Please design the block that ends the base rotation of a welding robot. It sits on the turret and meets a fixed post.

The turret has a flat pad facing outward, 168 mm from the turning axis. Measured from the pad's centre, there are two M8 threads 15 mm to each side, and a 10 mm pin in the middle that stands 12 proud. The post is 38 mm across with its rubber, stands 188 mm from the axis, and reaches from 23 below the pad's centre to 13 above.

The block must stay clear until the turret is 165 degrees from the position opposite the post, either way. Nothing may sweep beyond a radius of 193 mm, or lower than 23 mm under the pad's centre.

The drive can push with 1,225 N m. After a full-speed crash the block may be replaced. Spatter falls on it. 400 a year.

The post's lever is about 183 mm at contact, so the block takes 1,225 / 0.183 = 6.7 kN sideways. I let the pin carry this: 6,700 / 78.5 mm² is 85 MPa in shear. The two M8 screws then hold the block on its pad, also against tipping, as the post meets it 15 mm out from the pad. The nearer screw is 40 mm from the edge that the block tips over, so it takes 6.7 × 15 / 40 = 2.5 kN, far below the preload of an M8.

Width follows from the travel. At 165 degrees the rubber's edge is 188 × sin 15° − 19 = 29.7 mm from the block's middle. A 50 mm block keeps 4.7 clear and touches at about 166.5 degrees. At 19 mm thick its corners sweep a radius of 189. It is 22 high, all of it within the post's height.

C45 flat bar, milled in two set-ups, suits a plain block with holes from both faces. The screw heads sit in counterbores 9 mm deep, so nothing stands out beyond that radius. The pin hole is blind, 13 deep and 0.02 over the pin, so that the block slips on and comes off for replacement. Paint protects it.

The part in CadQuery (millimetres):

```python
"""Stop block. The origin is the pad's centre; z points outward from the turning axis, and x points up."""

import cadquery as cq

SLIP = 0.02  # a hole over its dowel
CLEARANCE = {3: 3.4, 4: 4.5, 5: 5.5, 6: 6.6, 8: 9, 10: 11, 12: 13.5}
HEAD = {3: (5.5, 2.5), 4: (7, 3), 5: (8.5, 4), 6: (10, 5), 8: (13, 6), 10: (16, 8), 12: (18, 10)}  # ISO 4762: across, key
POINT = 0.3  # a drill's point, in diameters

STOP_BLOCK = (22, 50, 19)  # height, width, thickness
STOP_BLOCK_SCREWS = [(0, y) for y in (-15, 15)]
SCREW_SIZE, SCREW_GRIP = 8, 10
SHEAR_PIN = (10, 24)  # takes the blow


def reamed_hole(d, depth):
    """A blind hole for a pin, with the drill's end below it."""
    r, drill = d / 2, round(d) - 0.2
    profile = [(0, -depth - 1 - POINT * drill), (drill / 2, -depth - 1), (drill / 2, -depth), (r, -depth), (r, 0.5), (0, 0.5)]
    return cq.Workplane("XZ").polyline(profile).close().revolve(360, (0, 0), (0, 1))


height, width, thickness = STOP_BLOCK
pin_d, pin_length = SHEAR_PIN
dowel_hole = reamed_hole(pin_d + SLIP, pin_length / 2 + 1).rotate((0, 0, 0), (1, 0, 0), 180)

result = (
    cq.Workplane("XY")
    .box(height, width, thickness, centered=(True, True, False))
    .edges("|Z")
    .fillet(3)
    .cut(dowel_hole)
    .faces(">Z")
    .workplane(origin=(0, 0, thickness))
    .pushPoints(STOP_BLOCK_SCREWS)
    .cboreHole(CLEARANCE[SCREW_SIZE], HEAD[SCREW_SIZE][0] + 1.5, thickness - SCREW_GRIP)
)
```
